- Passes the force between a damper's piston rod and a forked finger, in a prosthetic hip.
- Datum: the rod's axis, measured along the pin. The rod is 8 mm thick with a 4.00 mm hole through it, on a slant of 17 degrees.
- The fork's prongs reach from 6.7 to 12 mm on one side and from 7.4 to 12 mm on the other. Their slots are 4.1 mm wide and open at the end.
- The finger swings, so the pin slides and turns a little in both.
- It must stay centred in the fork, and come out for service.
- Load: 1.75 kN at most, when the damper's relief valve opens against its spring.
- 2,000 a year, out of reach of the oil.

The load comes along the rod, but a sliding pin can only be pushed square to itself, so the slant raises it to 1,750 / cos 17° = 1,830 N. Half of that, 915 N, sits on each prong, about 9.5 mm out. If the rod's hole bears evenly, the middle of the pin sees 915 x 7.4 = 6.8 N m, and 6,800 / 6.1 mm³ is about 1,100 MPa. Only a hardened steel will do. 420 yields near 1,400 MPa when hardened, and resists rust. That margin is narrow, so the pin belongs in the cyclic test.

It is turned, hardened and ground to 3.97 mm, which slides in the rod and in the slots.

A press fit would stop the sliding, so the pin floats, and two E-clips keep it centred in the fork. Their grooves, 3.2 mm at the root, start just outside the prongs, where the pin carries no bending. With 1.15 mm left beyond each groove, it comes to 28 mm, chamfered at both ends. Pull one clip, and it slides out.

CAD program (CadQuery, mm):

```python
"""Rod pin."""

import cadquery as cq


def seal_groove(r, root, z, width):
    return [(r, z - width / 2), (root, z - width / 2), (root, z + width / 2), (r, z + width / 2)]


HIP_HUB_X = 12
ROD_PIN = (4, 28)
PIN_CLIP, PIN_CLIP_X, ROD_PIN_D = (3.2, 7, 0.6), HIP_HUB_X + 0.1, ROD_PIN[0] - 0.03  # two E-clips keep that pin in the finger, and it slides in the rod
_r, _end = ROD_PIN_D / 2, ROD_PIN[1] / 2
_half = [*seal_groove(_r, PIN_CLIP[0] / 2, PIN_CLIP_X + 0.35, 0.8), (_r, _end - 0.3), (_r - 0.3, _end), (0, _end)]
FINGER_PIN = [*((r, -z) for r, z in _half[::-1]), *_half]

result = cq.Workplane("XZ").polyline(FINGER_PIN).close().revolve(360, (0, 0), (0, 1))
```
